Field crews push an aircraft's wing onto a carbon tube that sticks out of the fuselage. The tube's square end catches on the wing. It needs a guide.

- Fuselage tube: 19.9 mm outside, 16 mm inside, open at its end.
- Wing tube: 20 mm inside, and clear for at least 50 mm beyond the end of the fuselage tube.
- The guide must lead the wing on when it is 2 mm off line, and must not mark the wing tube.
- It never comes off in use. A badly held wing rests on it with up to 30 N.
- Light weight, outdoors.
- One on each side, 120 a year.

I choose a hollow cone on a spigot. Its tip is 14 mm across, so in the 20 mm wing tube it finds the way from 3 mm off line. Over 8 mm of length it widens to 19.7 mm, just under the fuselage tube's 19.9, so the cone's own edge does not stand proud.

A square edge on the fuselage tube still would, by 0.1 mm, or 0.15 mm where the spigot sits to one side. The wing tube has only 0.05 mm of play all round, so it could catch there. I therefore ask the fuselage tube's designer for a 0.5 mm chamfer all round its outer edge, made before the guide is glued in. The tube's end is then 18.9 mm across, and lies at least 0.35 mm inside the cone's edge. A chamfer of 0.2 mm would leave only 0.05 mm, which is less than a printed part can vary. The model below has only the guide.

The spigot is 15.9 mm across and 10 mm long. It leaves 0.05 mm all round for adhesive in the 16 mm bore. The print can vary by more than that, so a thick spigot is sanded until it slides in. Once the adhesive is hard, a straightedge laid along the fuselage tube shows where the cone's edge stands proud, and it is sanded down there.

PA12 is softer than carbon and does not scratch it. The wall is about 1.5 mm at spigot and tip, enough for 30 N. The open middle saves mass and lets the powder out. Printing needs no tool for so few.

The part in CadQuery (millimetres):

```python
"""Joiner nose."""

import cadquery as cq

JOINER = (19.9, 16)
JOINER_NOSE = (14, 8, 10)  # the cone's tip diameter and length, the spigot's length


tip, long, spigot = JOINER_NOSE
seat = JOINER[1] / 2 - 0.05

# A half section of radii and heights, to revolve about z.
nose = (
    cq.Workplane("XZ")
    .polyline(
        [
            (seat - 1.5, -spigot),
            (seat, -spigot),
            (seat, 0),
            (JOINER[0] / 2 - 0.1, 0),
            (tip / 2, long),
            (tip / 2 - 1.5, long),
            (seat - 1.5, 0),
        ]
    )
    .close()
    .revolve(360, (0, 0, 0), (0, 1, 0))
)

result = nose
```
